A robot's tape laying head carries its reel unit below and behind the main plate. We need the beam between them.

Datum: the centre of the upper screw pattern, with y along the beam and x across it.
- Main plate: flat, with M8 threads at x ±25, y ±20.
- Reel unit's plate: parallel to the main plate, 80 mm behind it. Its M8 screws stand at x ±25, y -232 and -272. They pass right through the beam into a block on its other side.
- Load: the reel unit weighs about 15 kg, centred 450 mm below the datum. The robot turns it to any attitude, and its motion may double the weight.
- Cables are strapped alongside, so cut ends must be blunt.
- Volume: 30 a year.

The gap between the plates fixes the depth at 80 mm, and both sets of screws cross it. An extruded 6063-T6 profile, 100 mm wide and 80 mm deep, fills the gap without any milled face. It is sawn to 330 mm, drilled and deburred.

The profile has one closed cell, 32 × 58 mm, in its middle. The metal beside the cell is 34 mm wide, and the screws at ±25 mm run through it. They therefore clamp solid metal and can't crush a thin wall. All eight holes are 9 mm and go straight through.

The load is 2 × 15 × 9.81 × 0.45 = 130 N m. On the profile's section that is under 2 MPa, so screw spacing and depth set the size, not strength. The beam runs 40 mm above the datum and 18 mm past the lowest screws. Shallow grooves run along three of its sides.

The part in CadQuery (millimetres):

```python
"""Outrigger beam."""

import cadquery as cq

CLEARANCE = {3: 3.4, 4: 4.5, 5: 5.5, 6: 6.6, 8: 9, 10: 11, 12: 13.5, 16: 17.5, 24: 26}


def grid(xs, ys):
    return [(x, y) for x in xs for y in ys]


BEAM_X = -238
BEAM_ENDS = (-290, 40)
BEAM_SECTION = [(0, -50), (30, -50), (36, -42), (44, -42), (50, -50), (80, -50), (80, -10), (72, -5), (72, 5), (80, 10), (80, 50), (50, 50), (44, 42), (36, 42), (30, 50), (0, 50)]
BEAM_CELL = [(7, -16), (65, -16), (65, 16), (7, 16)]
BEAM_TOP_SCREWS, BEAM_LOW_SCREWS = grid((BEAM_X - 25, BEAM_X + 25), (-20, 20)), grid((BEAM_X - 25, BEAM_X + 25), (-272, -232))

beam = (
    cq.Workplane("ZX", origin=(0, BEAM_ENDS[0], 0))
    .polyline(BEAM_SECTION).close()
    .polyline(BEAM_CELL).close()
    .extrude(BEAM_ENDS[1] - BEAM_ENDS[0])
)

screws = (
    cq.Workplane("XY", origin=(-BEAM_X, 0, 0))
    .pushPoints([*BEAM_TOP_SCREWS, *BEAM_LOW_SCREWS])
    .circle(CLEARANCE[8] / 2)
    .extrude(80)
)

result = beam.cut(screws)
```
